A lidar looks out through a slot across the front of a steel robot body, and the slot needs a rear wall that also props the deck above. From the robot's middle (x forward, y left) and the floor (z), in mm, the lidar's head, 75 across, is centred on x 207, y 0 and must see 270°; the side walls' inner faces are at y ±178.8 and are open forward of x 23. The slot's floor is at z 278, a 1.2 sheet on a beam, with two slots, 1.5 wide and 12.3 long, at x 165.4, y ±24; its ceiling is at z 329, with an opening 56.3 wide above them, and the deck's underside is at z 357. The deck may press down with 300 N here; 200 bodies are welded a year.

The lidar may lose only the 90° behind it, so the wall is a V whose sides run at 45°. They lie 3.7 mm behind the edges of the view. The point of the V is cut off by a flat nose at x 166, which clears the lidar's head by 3.5 mm.

Four bends of 45° make the shape from one strip of 1.2 mm DC01, laser cut and then welded into the body. Its ends turn back along the side walls for 16 mm, which gives a lap to weld.

The nose is also the prop. It runs up through the ceiling as a post 56 mm wide that meets the deck, and two tabs, 12 mm wide, go down through the floor to the beam. Even if the tabs took all 300 N, that would be 300/28.8 = 10 MPa. The tabs also place the wall for welding, so it needs no jig of its own.

The model, in CadQuery:

```python
"""Slot wall. Its nose runs on through floor and ceiling, as a post between the beam and the deck."""

import math

import cadquery as cq

WIDTH = 360
HEIGHT = 360
SIDE = WIDTH / 2
SKIN = 1.2
PLATE = 3
INNER_SIDE = SIDE - SKIN
UNDER_DECK = HEIGHT - PLATE
SLOT_FLOOR, SLOT_ROOF, SLOT_REAR, SLOT_NOSE = 278, 329, 23, 166
UNDER_SHELF = SLOT_FLOOR - SKIN
SLOT_LAP = 8
NOSE_POST, NOSE_TAB, NOSE_TABS = 56, 12, [(SLOT_NOSE - SKIN / 2, s * 24) for s in (1, -1)]


def level(z):
    """The plane at height z; its sketches are (x, y), and it faces up."""
    return cq.Workplane("XY", origin=(0, 0, z))


def both_sides(half):
    """A whole outline from the half that lies at +y."""
    return [(x, -y) for x, y in half] + half[::-1]


def slot_block(half, radius):
    """A block as high as the slot, with its upright edges rounded except at the rear."""
    return (
        level(SLOT_FLOOR)
        .polyline(both_sides(half))
        .close()
        .extrude(SLOT_ROOF - SLOT_FLOOR)
        .edges("|Z and (not <X)")
        .fillet(radius)
    )


SLOT_NOSE_Y = INNER_SIDE - (SLOT_NOSE - SLOT_REAR)  # the slot's walls run at 45 degrees and leave the lidar 270
SLOT_END = SLOT_REAR - 2 * SLOT_LAP
MITRE = SKIN * math.tan(math.radians(45 / 2))  # how far a 45 degree bend shifts the corner of the inner face

outside = slot_block(
    [(SLOT_END, INNER_SIDE), (SLOT_REAR, INNER_SIDE), (SLOT_NOSE, SLOT_NOSE_Y)],
    2 * SKIN,
)
inside = slot_block(
    [(SLOT_END, INNER_SIDE - SKIN), (SLOT_REAR - MITRE, INNER_SIDE - SKIN), (SLOT_NOSE - SKIN, SLOT_NOSE_Y - MITRE)],
    SKIN,
)
post = level(SLOT_ROOF).center(SLOT_NOSE - SKIN / 2, 0).rect(SKIN, NOSE_POST).extrude(UNDER_DECK - SLOT_ROOF)
tabs = level(UNDER_SHELF).pushPoints(NOSE_TABS).rect(SKIN, NOSE_TAB).extrude(SKIN)

result = outside.cut(inside).union(post).union(tabs)
```
